Inside a push-in port for 6 mm tube, a rubber seal and a spring-steel claw must be kept apart. This ring sits between them. Measure from its seat in the port, outward.

- Port: pocket 10.48 mm in diameter at the seat, opening to 10.6 mm; corner radius 0.2 mm. The seat begins at 9.2 mm diameter, and the seal's room lies inside that.
- Seal: 2.2 mm wide, flat faces from 7.2 to 8.2 mm diameter. The ring closes off its room.
- Claw: flat rim, 10.45 mm outside, 9.5 mm inside, 0.15 mm thick, inner face at 3.5. Six teeth lean about 1.7 mm inward to a 5.6 mm circle. When a tube or the release collar spreads them, they swing outward and the rim rolls toward the ring.
- The tube is pushed in blind and must reach the seal without catching on a ledge.

The ring only sees finger forces. 40,000 are needed each year.

Forces are small and the shape is all cones, so the ring is injection moulded in acetal, gated in the bore, clear of the seat.

It is 3.5 mm long, from seat to claw. The outside tapers from 10.33 to 10.45 mm, which follows the pocket and gives draft. A 0.2 mm chamfer at its foot clears the pocket's corner. The flat end reaches in to a 6.2 mm bore, so it covers the seal's full face.

The claw's rim rests on a land only 0.3 mm wide at the outer edge. Inside it a dish falls away by 0.45 mm, which leaves the rim free to roll as the teeth spread.

Below the dish the bore narrows from 9 to 7.8 mm, giving the teeth room to swing. A funnel then closes to 6.2 mm at 0.4 mm above the seat. A tube that arrives off centre slides down it into the seal.

CAD program (OpenSCAD, mm):

```openscad
// Back ring. Origin on the face that seats in the port; the claw's rim rolls into the dish, and the funnel leads the tube to the seal

$fn = 96;

PLAY = 0.2;       // running play on a diameter
EDGE = 0.3;       // broken edge
ROOT_R = 0.2;     // inside corner of a moulding
DRAFT = 0.06;
TUBE_D = 6;
TUBE_WAY = TUBE_D + PLAY;
CLAW_D = 10.45;
BACK_L = 3.5;
BACK_LAND = 0.4;
BACK_FUNNEL = [7.8, 1.4];     // diameter, height
BACK_DISH = [9, 0.45];        // diameter, depth

way = TUBE_WAY / 2;
rim = CLAW_D / 2;

rotate_extrude()
    polygon([
        [way, 0],
        [rim - DRAFT - ROOT_R, 0],
        [rim - DRAFT, ROOT_R],
        [rim, BACK_L],
        [rim - EDGE, BACK_L],
        [BACK_DISH[0] / 2, BACK_L - BACK_DISH[1]],
        [BACK_FUNNEL[0] / 2, BACK_FUNNEL[1]],
        [way, BACK_LAND]
    ]);
```
